The visible face of a turning table that carries goods racks. Under it lies an aluminium disc, which bears the load but is full of openings.

- Disc: 600 across, with a 185 opening for a camera.
- To be covered: three 70 holes at radius 225, and twelve sunk screw heads near the edge.
- M8 fixing points every 30° on circles of 575 and 315. Those at 60, 150, 240 and 330° hold this part, with M8 x 20 button screws. The others are for the rack adaptor.
- The disc is 8 thick over the outer threads, which are 12 deep.
- Load: 1,500 kg through the adaptor, pressed flat on the disc.
- Scuffing, dust and wet cleaning.
- 300 a year; removed for service.

The disc bears the load, so this is a skin: it has to resist scuffs and cleaning, and lie flat. Stainless 304 does both without paint, which racks would scrape off.

A thickness of 2 mm bridges the 70 holes and adds little height. It also suits the outer screws: of their 20 mm, 2 go through the sheet and 8 through the disc, and 10 grip in threads 12 deep.

The whole part is one laser-cut ring, 600 outside and 185 inside, with no bends or formed edges. Left as cut, its edges could slice the hands that clean the sheet or lift it off, so the outer edge and the opening's are broken by 0.4, above and below. All 24 holes are 9, the normal clearance for M8. The sheet therefore never has to locate anything, and heat can move it a little against the aluminium. Eight screws, four on each circle, hold it down. Once they are out, it lifts off and uncovers the service holes. The screws' heads stand 4.4 above the sheet, so the adaptor needs a recess over each one that it covers, or it can't lie flat. The adaptor's designer is asked to make them 16 across and 5 deep, which clears the 14 wide heads by 1 all round and by 0.6 above. The program's note on the rack carrier says so too.

The part in CadQuery (millimetres):

```python
"""Top plate. The table's skin. Eight M8 holes of each circle are free for the rack carrier, whose screws may go 20 deep.

The rack carrier needs a recess, 16 across and 5 deep, over each of this plate's screw heads that it covers."""

import cadquery as cq

CLEARANCE = {4: 4.5, 5: 5.5, 6: 6.6, 8: 9}
OPENING_D = 185
TABLE_D = 600
PLATE_T = 2
PLATE_BREAK = 0.4  # on the edges that hands meet
OUTER_PCD = 575
INNER_PCD = 315
TABLE_HOLES = 12

plate = (
    cq.Workplane("XY")
    .circle(TABLE_D / 2)
    .circle(OPENING_D / 2)
    .extrude(PLATE_T)
    .edges("%CIRCLE")
    .chamfer(PLATE_BREAK)  # the outer edge and the opening's, above and below
    .faces(">Z")
    .workplane(origin=(0, 0, 0))
    .polarArray(OUTER_PCD / 2, 0, 360, TABLE_HOLES)
    .hole(CLEARANCE[8])
    .polarArray(INNER_PCD / 2, 0, 360, TABLE_HOLES)
    .hole(CLEARANCE[8])
)

result = plate
```
